- One of two upright supports that hold the hinge pin of an autoclave lid; 600 a year.
- Datum is the pin's axis: horizontal, pin 13.94 mm in diameter.
- It stands on a flat stainless shelf 42 mm below the axis. The shelf ends 26 mm behind the axis.
- Measured from the machine's centre plane, the lid's hinge bush ends at 126.0 mm and the pin's retaining clip starts at 137.2 mm.
- It passes through a deck opening reaching from 28 mm behind the axis to 45 mm ahead.
- It also carries the lid's stop, an M8 × 10 cap screw with a 13 mm head. With the lid open at 90°, the lid's tail stands upright with its face 18 mm ahead of the axis, flat down to 29 mm below it.
- Loads: lid shut, its springs push the pin up with about 750 N per support. Lid open, springs and user press on the two stops with 57 N m together.
- Indoors, wiped with 70% ethanol.

The part has to hold a pin in line with its twin and stop the lid at 90°. I laser-cut it from 10 mm 304 plate and weld it upright on the shelf. The 14 mm pin bore and the M8 stop hole are drilled after welding, because weld pull would otherwise put the two bores out of line.

The stop hole sits 24.5 mm ahead of the pin and 27 mm below it. The screw head's 6.5 mm radius then meets the tail at exactly 18 mm. Each stop takes 57,000 / (2 × 27) = 1.06 kN.

The plate's 10 mm gives the M8 × 10 screw thread over its full length, and leaves 0.7 mm beside the bush and 0.5 mm beside the clip. The pin takes about as much, and 1,060 / (14 × 10) = 8 MPa is low.

The foot is 57 mm long, from 20 mm behind the pin to 37 mm ahead, so 8.5 mm of metal remains in front of the stop hole. The upper front edge slopes back.

CAD program (FreeCAD, mm):

```python
"""Hinge lug, drawn lying flat: the pin's axis is Z, X points ahead and Y up."""

import FreeCAD as App
import Part
from FreeCAD import Vector

DECK = 790
SHELF_Z, SHELF_T = DECK - 14, 10
HINGE_Z = DECK + 38
PIN_D = 14
LUG_T = 10
EAR = 18
LUG_FRONT = 37
STOP_AT = (EAR + 6.5, -27)

foot = SHELF_Z + SHELF_T - HINGE_Z
points = [(-20, foot, 0), (LUG_FRONT, foot, 0), (LUG_FRONT, -14, 6), (14, 18, 14), (-20, 18, 16)]
corners = [Vector(x, y, 0) for x, y, r in points]
p = Part.Face(Part.makePolygon(corners + corners[:1])).extrude(Vector(0, 0, LUG_T))

for x, y, r in points:
    if r:
        middle = Vector(x, y, LUG_T / 2)
        p = p.makeFillet(r, [e for e in p.Edges if e.CenterOfMass.distanceToPoint(middle) < 0.001])

p = p.cut(Part.makeCylinder(PIN_D / 2, LUG_T))
p = p.cut(Part.makeCylinder(8 / 2, LUG_T, Vector(*STOP_AT, 0)))

result = p
Part.show(result)
```
